Between a sample needle and a quartz capillary, a flow cytometer needs a passage that narrows 3 ml of sheath liquid a minute round the sample without stirring it. The part sits in a 4.0 mm bore of a PEEK cell, against a step that narrows to 3.05 mm; on the step's far side stands the capillary, 3 mm across with a 0.2 mm bore, in that 3.05 seat, while the needle's 0.6 mm tip ends on the axis 3 mm before the step and a bubble outlet opens into the bore from 3.75 mm before it. It must stay put without a seal of its own under flow toward the capillary, pass particles of 50 micrometres and bear dilute bleach every day at 15 to 30 °C; one goes into each of 400 instruments a year.

The flow must speed up smoothly, so the passage is a 60° cone from 3 mm at the mouth to 0.4 at the throat. The area shrinks (3 / 0.4)² = 56 times, and the liquid with the sample in its middle quickens by as much.

The throat is wider than the capillary's 0.2 bore on purpose. It leaves 0.1 mm all round, and the capillary can move only 0.025 mm sideways in its seat, so no edge of the nozzle covers the bore.

At 3 mm long, the piece puts its mouth level with the needle's tip and stays 0.75 mm clear of the bubble outlet. It is 4.08 mm across and pressed into the 4.0 bore; the flow pushes it further onto the step. A 0.2 mm chamfer starts it straight.

It is turned from PEEK, which bears bleach and expands just as the cell round it does, so the grip stays the same.

The model, in build123d:

```python
"""Nozzle."""

from math import radians, tan
from build123d import *

def turned(profile):
    """A piece of revolution, by its corners (r, z)."""
    with BuildPart() as part:
        with BuildSketch(Plane.XZ):
            Polygon(profile, align=None)
        revolve(axis=Axis.Z)
    return part.part


NOZZLE = (4.08, 3)
NOZZLE_CONE = (3, 0.4)
NOZZLE_ANGLE = 60

(d, length), (mouth, throat) = NOZZLE, NOZZLE_CONE
cone = (mouth - throat) / 2 / tan(radians(NOZZLE_ANGLE / 2))

result = turned([(d / 2, -length), (d / 2, -0.2), (d / 2 - 0.2, 0), (throat / 2, 0), (throat / 2, cone - length), (mouth / 2, -length)])
```
